This lens closes the right front lamp of a small rover that works in dusty voids under floors, and must spread the light forward while keeping drifting foam out. With x rearward from mid-wheelbase, y to the right and z up from the ground, it lies flush in a nose whose skin rises from (x -229, z 146) to (-213, 168.5) and on to (-166, 172), with its side at y = 100, R10 along the upper side edge and R5 at the upright corner; the lamp's 28 x 10 mm board is centred at (-192, 65, 160) and faces forward. A camera window ends at y = 45, and between y = 80 and 100 a metal side plate fills the R28 circle about (-196, 131.5) and everything behind it up to z = 159.5, rising to the top behind x = -172; 40 lenses are needed a year.

The lens has to follow a sloping front, a nearly flat top and a rounded side in one piece. At 40 a year, printing in translucent resin gives that shape without a mould, and the cloudy material spreads the light of the board's separate LEDs.

The outer face is the nose's own skin, so there is no step to collect foam. The inner face lies 2.5 mm inside it, which keeps the wall even round the curves.

The lower edge is at z = 152.7, just below the board's lower edge at 155. The inboard edge is at y = 49.2, which covers the board from y = 51 and leaves 4.2 mm to the camera window. On the side, the lens is cut away along the metal plate's round end, so it covers only the skin that the plate leaves free.

CAD program (CadQuery, mm):

```python
"""Front right lens."""

from math import radians, sin
import cadquery as cq

NOSE_X, TAIL_X, SIDE_Y, BELLY_Z, DECK_Z = -229, 271, 100, 94, 172
EDGE_R, CORNER_R, SEAM_X, SEAM = 10, 5, 172, 0.2
BROW, SNOUT, CHIN, KEEL_FRONT = (-213, 168.5), (NOSE_X, 146), (NOSE_X, 118), (-205, BELLY_Z)
TRANSOM, KEEL_REAR = (TAIL_X, 140), (186, BELLY_Z)
PROFILE = [KEEL_FRONT, KEEL_REAR, TRANSOM, (TAIL_X, DECK_Z), (6 - SEAM_X, DECK_Z), BROW, SNOUT, CHIN]
LENS_T = 2.5
INNER_Y = 80
PIVOT_X, ARM_L, ARM_ANGLE, TYRE_R = 196, 90, 41, 72.5
PIVOT_Z = TYRE_R + ARM_L * sin(radians(ARM_ANGLE))
TONGUE_R = 28
VIEW = [(NOSE_X - 5, 152.5), (-194, 152.5), (-187, DECK_Z + 3), (NOSE_X - 5, DECK_Z + 3)]
INBOARD = 49


def hull(inset=0):
    """The body's skin, or what lies this far inside it."""
    half, r = SIDE_Y - inset, EDGE_R - inset
    side = cq.Workplane("XZ").polyline(PROFILE).close()
    if inset:
        side = side.offset2D(-inset, "intersection")
    body = (
        side.extrude(half, both=True)
        .edges()
        .filter(lambda e: e.Center().z > BROW[1] - inset - 1 and abs(e.Center().y) > half - 1)
        .fillet(r)
    )
    plan = (
        cq.Workplane("XY", origin=((NOSE_X + TAIL_X) / 2, 0, BELLY_Z))
        .box(TAIL_X - NOSE_X - 2 * inset, 2 * half, DECK_Z - BELLY_Z, centered=(True, True, False))
        .edges("|Z")
        .fillet(CORNER_R - inset)
    )
    return body.intersect(plan)


# The side plate's tongue round the front arm's pivot
end, top = PIVOT_X + TONGUE_R + SEAM, PIVOT_Z + TONGUE_R
tongue = (
    cq.Workplane("XZ", origin=(0, INNER_Y - SEAM, 0))
    .moveTo(-end, BELLY_Z - 5)
    .lineTo(-end, PIVOT_Z)
    .tangentArcPoint((-end + TONGUE_R, top), relative=False)
    .lineTo(-SEAM_X, top)
    .lineTo(-SEAM_X, BELLY_Z - 5)
    .close()
    .extrude(-(SIDE_Y + 1 - INNER_Y + SEAM))
)

result = (
    cq.Workplane("XZ", origin=(0, INBOARD + SEAM, 0))
    .polyline(VIEW)
    .close()
    .offset2D(-SEAM, "intersection")
    .extrude(-(SIDE_Y + 5 - INBOARD - SEAM))
    .cut(hull(LENS_T))
    .intersect(hull())
    .cut(tongue)
)
```
